An H14 filter of 700 x 610 x 100 mm needs the two frame members along its 700 sides, 2000 a year in all. They meet the 610 members at the corners. A pleated pack 601 high and 80 deep sits centrally in the frame, and its pleat ends are sealed into these members with 12 mm of poured resin. One edge of the frame carries a foam gasket 18 wide, which seals round an opening of 660 x 570. The gasket pushes back with 0.54 N/mm, and the frame is held only by clamps over its short sides, 680 apart. The filter stands on one of these members. Air that has been cleaned flows past.

The member has to be a trough for the resin, a land for the gasket and a beam between the clamps. A channel does all three: 100 deep, with legs of 20 and a wall of 1.5.

The resin fills it to 13.5 from the outer face, and the legs rise 6.5 above that, so it can be poured without spilling. The pack's ends sit 4.5 from the outer face, 9 deep in the resin. A leg of 20 also matches the rim round the opening and takes the 18 gasket.

On edge the channel has a second moment of about 260,000 mm⁴. Under 0.54 N/mm over 680 it bends about 0.08 mm, so the gasket is squeezed evenly.

The section is constant and 1400 m are used a year, which suits an extrusion in 6063-T6. It is sawn to 700 with 45 degree mitres and anodised, so that it doesn't shed oxide into clean air.

CAD program (build123d, mm):

```python
"""Filter long bar."""

from build123d import *

HEPA_W = 700
HEPA_D = 100
HEPA_RIM = 20
HEPA_WALL = 1.5


def filter_section():
    with BuildSketch() as section:
        Rectangle(HEPA_RIM, HEPA_D, align=(Align.MIN, Align.MAX))
        with Locations((HEPA_WALL, -HEPA_WALL)):
            Rectangle(HEPA_RIM, HEPA_D - 2 * HEPA_WALL, align=(Align.MIN, Align.MAX), mode=Mode.SUBTRACT)
    return section.sketch


section = filter_section()
length = HEPA_W
ends = (-1, 1)

with BuildPart() as member:
    extrude(Plane.YZ * section, length / 2 + 1, both=True)
    for end in (-1, 1):
        split(bisect_by=Plane((end * length / 2, 0, 0), z_dir=(-end, -1 if end in ends else 0, 0)))

result = member.part
```
